- Holds a valve's crosspiece at one end of its stroke when the air is off; air for the next stroke must free it. Depths count from the housing's front face.
- Housing: 22 mm bore to depth 20, then an 8 mm guide to depth 34. Air at 4.5 to 6 bar enters at depth 18.
- Catch: face at depth 35, groove 10 wide and 4.5 deep. Engage at least 3 mm; clear the face fully when drawn.
- A plug's nose at depth 6 stops it 5 mm back.
- Spring, 14 across, from depth 1.5: 17 long and 53 N when locked, 12 long and 82 N when drawn.
- Load: 950 N across the tip while the air is off. The host then first feeds the side that holds the crosspiece where it is, which unloads the pin before it is drawn.
- Both diameters need seals that slide. 120 a year.

Piston and bolt in one piece leave no joint to work loose. The pin is turned from 420 stainless, hardened to 50 HRC and ground on piston and stem.

Air acts on the ring between 22 and 8 mm: 330 mm² x 0.45 MPa = 148 N, against 82 N of spring at most. That frees only an unloaded pin: under 950 N, friction of 0.15 at the tip alone would take 142 N, and the air has just 95 N over the locked spring. An 18 mm step in front of the piston stops on the bore's floor and keeps a ring of space open for the air.

The pin is 27.8 long, which puts 3.8 mm in the catch and leaves 1.2 clear when drawn. A pocket 15.5 across and 7.5 deep in the back houses the spring.

Both O-rings are squeezed only 0.2 mm, to drag little. The stem's groove is the weak section, 5.4 across. If the whole bending moment at the guide's mouth reached it, 950 N x 2.9 mm would give about 180 MPa. Its corners are R0.5 and the steps R0.8.

The model, in build123d:

```python
"""Lock pin. About its back, +z toward the catch. Air on the piston's ring face draws it out of the catch."""

from build123d import *

PLAY = 0.05
BREAK = 0.5
ROOT_R, SHOULDER_R = 0.5, 0.8  # in the corners of the grooves and of the steps
MANIFOLD_Y = -40
MANIFOLD_W = 34
CATCH_Y = MANIFOLD_Y + MANIFOLD_W + 1
LOCK_BORE, LOCK_DEPTH, LOCK_TRAVEL, LOCK_PISTON_T, LOCK_STOP_D, LOCK_PIN_D, LOCK_BITE = 22, 20, 5, 5, 18, 8, 3.8
LOCK_PLUG_L = 6
LOCK_RING, STEM_RING, STEM_RING_DEPTH, LOCK_SQUEEZE = (18, 2), (5, 1.5), 28.5, 0.2  # greased, and squeezed lightly, so that they drag little
LOCK_ROOT_D, STEM_ROOT_D = (bore - 2 * (ring[1] - LOCK_SQUEEZE) for bore, ring in ((LOCK_BORE, LOCK_RING), (LOCK_PIN_D, STEM_RING)))
LOCK_SPRING_L = 17
LOCK_SPRING_DEPTH, LOCK_POCKET_D = 1.5, 15.5
LOCK_BACK = LOCK_PLUG_L + LOCK_TRAVEL
LOCK_POCKET_H = LOCK_SPRING_DEPTH + LOCK_SPRING_L - LOCK_BACK


def turned(outline):
    """A solid of revolution about z from (radius, z) corners."""
    with BuildPart() as part:
        with BuildSketch(Plane.XZ):
            with BuildLine():
                Polyline(*outline, close=True)
            make_face()
        revolve(axis=Axis.Z)
    return part.part


def ring_groove(inner_d, outer_d, z, width, root=0):
    """Cuts a groove about z, with its middle at that height, and that radius in its inner corners."""
    with BuildSketch(Plane.XZ) as section:
        with Locations((inner_d / 2, z)):
            Rectangle((outer_d - inner_d) / 2, width, align=(Align.MIN, Align.CENTER))
        if root:
            fillet(section.vertices().group_by(Axis.X)[0], root)
    revolve(section.sketch, Axis.Z, mode=Mode.SUBTRACT)


def lock_pin_blank():
    """Spring pocket, piston, stop and stem."""
    pocket, piston, pin = LOCK_POCKET_D / 2, LOCK_BORE / 2 - PLAY, (LOCK_PIN_D - PLAY) / 2
    stop, tip = LOCK_DEPTH - LOCK_BACK, CATCH_Y + LOCK_BITE - MANIFOLD_Y - LOCK_BACK
    return turned([(0, LOCK_POCKET_H), (pocket, LOCK_POCKET_H), (pocket, 0), (piston, 0), (piston, LOCK_PISTON_T), (LOCK_STOP_D / 2, LOCK_PISTON_T),
                   (LOCK_STOP_D / 2, stop), (pin, stop), (pin, tip - BREAK), (pin - BREAK, tip), (0, tip)])


with BuildPart() as part:
    add(lock_pin_blank())
    steps = part.edges().filter_by(GeomType.CIRCLE).group_by(Axis.Z)[1:4]
    fillet([step.sort_by(SortBy.RADIUS)[0] for step in steps], SHOULDER_R)
    ring_groove(LOCK_ROOT_D, LOCK_BORE, LOCK_PISTON_T / 2, LOCK_RING[1] + BREAK, ROOT_R)
    ring_groove(STEM_ROOT_D, LOCK_BORE, STEM_RING_DEPTH - LOCK_BACK, STEM_RING[1] + BREAK, ROOT_R)

result = part.part
```
